We need 600 of these pins a year, two for each paint hardness tester. Each one hangs the end of a light link in a slotted upright, so that it swings without play.

Depths are from the upright's rear face:
- Rear wall: 0 to 4.5 mm, threaded M5.
- Bearing in the link: 3 x 10 x 4 mm, from 6 to 10 mm. Its inner ring must be clamped, and its outer ring left free.
- Spacer: 3.1 mm bore, from 10 to 11.5 mm, resting on the front wall.
- Front wall: from 11.5 mm, with a blind hole, 3 mm wide down to 14.4 mm and 2.8 mm wide from there to its floor at 15 mm.
- Load: 12 N across the pin, at the bearing.
- Swing: 25°, about 50 times a day for ten years.
- It must come out from behind with hand tools.
- The tester is wiped with alcohol.

One small turned piece is thread, clamp and axle. The M5 end fills the 4.5 mm rear wall and finishes flush. Next comes a 3.9 mm neck whose face stands 6 mm in. As the pin is screwed home, this face presses the inner ring against the spacer, and it is too small to touch the outer ring.

The 2.98 mm journal runs on through bearing and spacer, and 2.5 mm into the front wall. So the pin is held on both sides of the link. Over the 7 mm slot, 12 N gives at most 12 x 7/4 = 21 N·mm, or 8 MPa in the journal. At 14 mm long, the pin stops 0.4 mm short of the step where the hole narrows to 2.8 mm; if it touched, the ring would stay loose.

Stainless steel 303 turns well and stands up to alcohol. Journal, neck and thread are cut in one holding, to run true. A 1.2 mm screwdriver slot lets the pin come out from behind.

The model, in FreeCAD:

```python
"""Link pin. Origin on the slotted end. The neck clamps the bearing's inner ring against the spacer."""

import FreeCAD as App
import Part
from FreeCAD import Vector

BEARING_623 = (3, 10, 4)  # in the link
DRIVER_SLOT = (1.2, 1.2)  # width, depth
SLIP = 0.02  # play of bearing rings on journals and in sliding seats
UPRIGHT_T = 16  # thickness of the slotted upright, from rear to front face
LINK_SLOT_W = 7
LINK_PIN_WALL = (UPRIGHT_T - LINK_SLOT_W) / 2
LINK_PIN_NECK_D = 3.9
LINK_PIN_L = 14


def turn(*outline):
    """Revolves an outline of (diameter, z) corners about z."""
    points = [Vector(d / 2, 0, z) for d, z in outline]
    half = Part.Face(Part.makePolygon(points + points[:1]))
    return half.revolve(Vector(0, 0, 0), Vector(0, 0, 1), 360)


def driver_slot(z, length):
    width, depth = DRIVER_SLOT
    return Part.makeBox(length + 1, width, depth, Vector(-(length + 1) / 2, -width / 2, z - depth))


journal = BEARING_623[0] - SLIP
wall, neck = LINK_PIN_WALL, (UPRIGHT_T - BEARING_623[2]) / 2
pin = turn((0, -LINK_PIN_L), (journal - 0.6, -LINK_PIN_L), (journal, 0.4 - LINK_PIN_L), (journal, -neck), (LINK_PIN_NECK_D, -neck),
           (LINK_PIN_NECK_D, -wall - 0.5), (5, -wall), (5, -0.5), (4, 0), (0, 0))
pin = pin.cut(driver_slot(0, 5))

result = pin
Part.show(result)
```
